Each leg of a drone's landing gear is a carbon tube, 16 mm outside and 14 mm inside, leaning 21.5° from upright. This part joins its upper end to the frame. The datum is the centre of the tube's end.

- The frame plate's level underside lies 4.7 mm above the datum. Its two M3 clearance holes are 25 mm apart lengthwise, 5.6 mm inboard.
- The part drops in from above through a pocket in the hull, 34.3 mm long. Across the leg, the pocket reaches 7.65 mm inboard and 4.65 mm outboard of the tube's axis. A round bore of 16.3 mm on that axis runs through the pocket and on down out of the hull; it passes the shank from above and the tube from below.
- The tube's end has two notches for a lengthwise 3 mm pin, centred 2.5 mm down, which sets the skid parallel. A 3.1 mm hole for one M3 screw faces lengthwise, 27 mm down.
- The leg must come off after that one screw.
- Worst load: 60 N sideways at the ground, 153 mm below the datum.
- Yearly need: 300.

The load bends the part by 60 N x 153 mm = 9.2 N m. Aluminium 6061-T6 carries that in a shank that just fits the tube: 13.9 mm in a 14 mm bore, 35 mm long. The weakest place is where the outboard flat runs out 0.5 mm into the shank. There the stress is about 47 MPa, a fifth of yield or less.

Shank and bore are turned. The 8 mm bore saves weight and stops 7 mm below the head, where bending is greatest.

The head is a 34 mm disc milled to 12 mm between flats, so it drops into the pocket and cannot turn. Its top is milled at 21.5° and lies flat under the plate, with two M3 threads square to that face. Two cross holes, drilled in a jig, take the aligning pin and the leg's screw.

The model, in CadQuery:

```python
"""Leg spigot. z runs up the leg from the tube's end; its slanted top lies under the lower plate and carries the landing into the frame."""

import cadquery as cq

ARM_Z = 171
CORNERS = [(1, -1), (-1, 1), (1, 1), (-1, -1)]  # signs of x and y
TUBE_D = 16
BLOCK_H = 22
SKID_Y = 114
CAP_D = 20
LEG_ANGLE = 21.5
SKID_Z = CAP_D / 2
LEG_END = 154
PEG_D, PEG_L, PEG_BORE, PEG_DRILL, PEG_HEAD, PEG_FLATS, PEG_UNDER = 13.9, 35, 8, 28, 34, (-7.5, 4.5), 0.5  # the leg slides onto a spigot under the lower plate
PEG_KEY_D, PEG_KEY, PEG_SCREW = 3, 2.5, 27  # its cross pin and the leg's screw, down from the tube's end
LEG_SCREWS = [(x * 12.5, y * 52) for x, y in CORNERS]
PLATE_T = 2
LOWER_Z = ARM_Z - BLOCK_H / 2 - PLATE_T

LEG = cq.Location((0, SKID_Y, SKID_Z), (1, 0, 0), LEG_ANGLE)
SHOULDER = LEG * cq.Location((0, 0, LEG_END))
PEG_TAPS = [SHOULDER.inverse * cq.Location((x, y, LOWER_Z)) for x, y in LEG_SCREWS if y > 0]

spigot_head = (
    cq.Workplane("XY")
    .circle(PEG_HEAD / 2)
    .extrude(10)
    .intersect(
        cq.Workplane("XY", origin=(0, sum(PEG_FLATS) / 2, 0))
        .rect(2 * PEG_HEAD, PEG_FLATS[1] - PEG_FLATS[0])
        .extrude(10)
    )
    .cut(cq.Workplane(cq.Plane(PEG_TAPS[0])).rect(4 * PEG_HEAD, 4 * PEG_HEAD).extrude(PEG_HEAD))
)

r, bore = PEG_D / 2, PEG_BORE / 2
peg = (
    cq.Workplane("XZ")
    .polyline([(0, 0), (r, 0), (r, 0.8 - PEG_L), (r - 0.8, -PEG_L), (bore, -PEG_L), (bore, PEG_DRILL - PEG_L), (0, PEG_DRILL - PEG_L)])
    .close()
    .revolve(360, (0, 0, 0), (0, 1, 0))
)

spigot = spigot_head.union(peg)
# the outer flat runs out below the head
spigot = spigot.cut(
    cq.Workplane("XY", origin=(0, PEG_FLATS[1], -PEG_UNDER)).box(PEG_HEAD, PEG_D, 1, centered=(True, False, False))
)
for tap in PEG_TAPS:
    spigot = spigot.cut(cq.Workplane(cq.Plane(tap)).circle(3 / 2).extrude(-12))
spigot = spigot.cut(
    cq.Workplane("YZ", origin=(0, 0, -PEG_KEY)).circle((PEG_KEY_D + 0.02) / 2).extrude(TUBE_D / 2, both=True)
)
spigot = spigot.cut(cq.Workplane("YZ", origin=(0, 0, -PEG_SCREW)).circle(3 / 2).extrude(TUBE_D))

result = spigot
```
